Battery and camera go into a survey aircraft through its top, and this hatch closes that opening. Datum: x aft of the nose, z above the floor, in mm; all is symmetric about the centreline.

- Continue the fuselage skin. Crown z 180, 184, 185, 182 and half width 88, 95, 100, 99 at x 100, 160, 320, 400; widest at z 105, superellipse of power 2.7 above.
- Recess: x 87.5 to 443.5; half width 42.5 at the front, 58.5 at x 200, 66 from x 320; ledge at z 162 near the rear, falling to 159.5 at x 87. A round bay of radius 9 surrounds the latch at x 87.
- Latch pin at x 87: shank Ø4, low domed head Ø11 × 2.2, flush with the skin. A finger pushes the hatch in 2.5 to release it.
- A retaining plate, 80 wide, lies flat under the hatch from x 407 aft.
- Suction in flight: about 10 N.
- 3,000 a year.

Ten newtons over a lid 365 mm long is a light load; low mass and a good fit matter more. I mould the hatch in bead foam, steam-fused, with the outer skin in the cavity and the parting at the flat seat.

It is an upturned tray: skin and rim are 3.4 mm thick, and three cross ribs of the same thickness keep the long skin from flexing. The ribs stand at x 200, 300 and 407. The last one puts foam over the front edge of the retaining plate, where it is glued.

The outline leaves a 0.5 mm seam in the recess, so the hatch can tilt and sink when pressed. At the latch a lobe of 8.5 mm radius fills the round bay. The foam round the pin stays solid there, because the finger's push and the latch's pull both pass through it. The pin's hole is 4.1 mm, with an 11.2 mm recess 2.2 mm deep for the head.

CAD program (CadQuery, mm):

```python
"""Front hatch."""

import math
import cadquery as cq

SHELL = 3.4
FUSELAGE = (
    (0, 29, 91, 135, 2.2, 2.2, 112), (5, 44, 81, 146, 2.3, 2.3, 111), (20, 60, 61, 160, 2.5, 2.5, 109),
    (40, 71, 46, 168, 2.6, 2.7, 107), (60, 78, 37, 174, 2.7, 2.8, 106), (100, 88, 27, 180, 2.7, 3, 105),
    (160, 95, 22, 184, 2.7, 3, 105), (240, 99, 23, 185, 2.7, 3, 105), (320, 100, 29, 185, 2.7, 3, 105),
    (400, 99, 24, 182, 2.7, 3, 105), (480, 98, 15, 178, 2.7, 2.9, 105), (540, 96, 10, 176, 2.7, 2.8, 105),
    (600, 91, 10, 173, 2.7, 2.8, 105), (640, 85, 15, 171, 2.7, 2.8, 105), (725, 67, 35, 167, 2.7, 2.8, 106),
    (800, 53, 51, 161, 2.8, 2.8, 108), (860, 43, 63, 156, 3, 2.7, 110), (920, 36, 74, 149, 3.2, 2.6, 112),
    (1000, 28, 87, 139, 3.2, 2.5, 113), (1040, 23, 95, 132, 3, 2.4, 113), (1056, 19, 99, 127, 2.6, 2.3, 113),
    (1066, 12, 104, 122, 2.2, 2.2, 113), (1070, 5, 109, 117, 2, 2, 113))
HATCH = dict(seat=162, latch=87, edge=((88, 42, 30), (200, 58, 400), (320, 65.5, 400), (443, 65.5, 20)))
LOBE = 8.5
HATCH_RIBS = (200, 300, 407)  # under the front hatch


def symmetric(half, z):
    """An outline at height z from its starboard corners (x, y, radius)."""
    corners = [*half, *((x, -y, radius) for x, y, radius in reversed(half))]
    points = [cq.Vector(x, y) for x, y, _ in corners]
    sketch = cq.Workplane("XY", origin=(0, 0, z))
    for k, (here, (_, _, radius)) in enumerate(zip(points, corners)):
        back = (points[k - 1] - here).normalized()
        on = (points[(k + 1) % len(points)] - here).normalized()
        angle = math.acos(max(-1, back.dot(on))) / 2
        start = here + back * (radius / math.tan(angle))
        middle = here + (back + on).normalized() * (radius / math.sin(angle) - radius)
        end = here + on * (radius / math.tan(angle))
        sketch = sketch.lineTo(start.x, start.y) if k else sketch.moveTo(start.x, start.y)
        sketch = sketch.threePointArc((middle.x, middle.y), (end.x, end.y))
    return sketch.close()


def inset(half, wall):
    """Such starboard corners, a wall further in."""
    ends = {0: wall, len(half) - 1: -wall}
    return [(x + ends.get(k, 0), y - wall, radius - wall) for k, (x, y, radius) in enumerate(half)]


def even(rows, count):
    """Rows at even steps, on curves that pass through the given ones and never overshoot them."""
    steps = [math.hypot(b[0] - a[0], max(abs(v - u) for u, v in zip(a[1:4], b[1:4]))) for a, b in zip(rows, rows[1:])]
    rates = [[(v - u) / h for u, v in zip(a, b)] for a, b, h in zip(rows, rows[1:], steps)]
    slopes = [rates[0], *([2 * p * q / (p + q) if p * q > 0 else 0 for p, q in zip(a, b)] for a, b in zip(rates, rates[1:])), rates[-1]]
    out = []
    for i in range(count):
        s, k = i * sum(steps) / (count - 1), 0
        while k < len(steps) - 1 and s > steps[k]:
            s, k = s - steps[k], k + 1
        t, h = s / steps[k], steps[k]
        out.append([(1 + 2 * t) * (1 - t) ** 2 * a + t * (1 - t) ** 2 * h * p + t * t * (3 - 2 * t) * b + t * t * (t - 1) * h * q
                    for a, b, p, q in zip(rows[k], rows[k + 1], slopes[k], slopes[k + 1])])
    return out


def row_at(rows, station):
    fine = even(rows, 400)
    k = next(k for k in range(1, len(fine)) if fine[k][0] > station)
    share = (station - fine[k - 1][0]) / (fine[k][0] - fine[k - 1][0])
    return [a + (b - a) * share for a, b in zip(fine[k - 1], fine[k])]


def shrunk(rows, wall):
    """The rows of the hollow inside an oval skin."""
    return tuple((x, half - wall, low + wall, high - wall, *shape) for x, half, low, high, *shape in rows)


def oval(x, half, low, high, above, below, mid):
    """A superelliptic section across X."""
    edges, turns = [], [k * math.pi / 400 for k in range(401)]
    for rise, power in ((high - mid, above), (low - mid, below)):
        fine = [cq.Vector(x, half * math.copysign(abs(math.cos(t)) ** (2 / power), math.cos(t)),
                          mid + rise * round(math.sin(t), 12) ** (2 / power)) for t in turns]
        run = [0]
        for a, b in zip(fine, fine[1:]):
            run.append(run[-1] + (b - a).Length)
        points = [fine[0]]
        for k in range(1, 11):
            s = run[-1] * k / 11
            i = sum(r <= s for r in run) - 1
            points.append(fine[i] + (fine[i + 1] - fine[i]) * ((s - run[i]) / (run[i + 1] - run[i])))
        points.append(fine[-1])
        ways = [cq.Vector(0, 0, way * rise).normalized() * (run[-1] / 11) for way in (1, -1)]
        edges.append(cq.Edge.makeSpline(points, tangents=ways, parameters=list(range(12)), scale=False))
    return cq.Wire.assembleEdges(edges)


def oval_body(rows, count):
    return cq.Workplane(obj=cq.Solid.makeLoft([oval(*row) for row in even(rows, count)]))


def crown(x):
    return row_at(FUSELAGE, x)[3]


seat, latch, edge = HATCH["seat"], HATCH["latch"], HATCH["edge"]

# the hatch's share of the skin, with the lobe round its strike
room = symmetric(edge, seat).extrude(230 - seat).union(
    cq.Workplane("XY", origin=(latch, 0, seat)).circle(LOBE).extrude(230 - seat)
)

ribs = (
    cq.Workplane("XY", origin=(0, 0, seat))
    .pushPoints([(x, 0) for x in HATCH_RIBS])
    .box(SHELL, 180, 100, centered=(False, True, True))
)
boss = cq.Workplane("XY", origin=(latch, 0, seat)).box(2 * LOBE, 2 * LOBE, 100)

fuselage_inside = oval_body(shrunk(FUSELAGE[2:4], 1.5 * SHELL) + shrunk(FUSELAGE[4:19], SHELL), 40)
pockets = (
    symmetric(inset(edge, SHELL), seat - 1)
    .extrude(200 - (seat - 1))
    .cut(ribs)
    .cut(boss)
    .intersect(fuselage_inside)
)

lid = oval_body(FUSELAGE, 60).intersect(room).cut(pockets)

result = (
    lid.copyWorkplane(cq.Workplane("XY", origin=(latch, 0, crown(latch) + 2)))
    .cboreHole(2 * 2.05, 2 * 5.6, 4.2, 30)
)
```
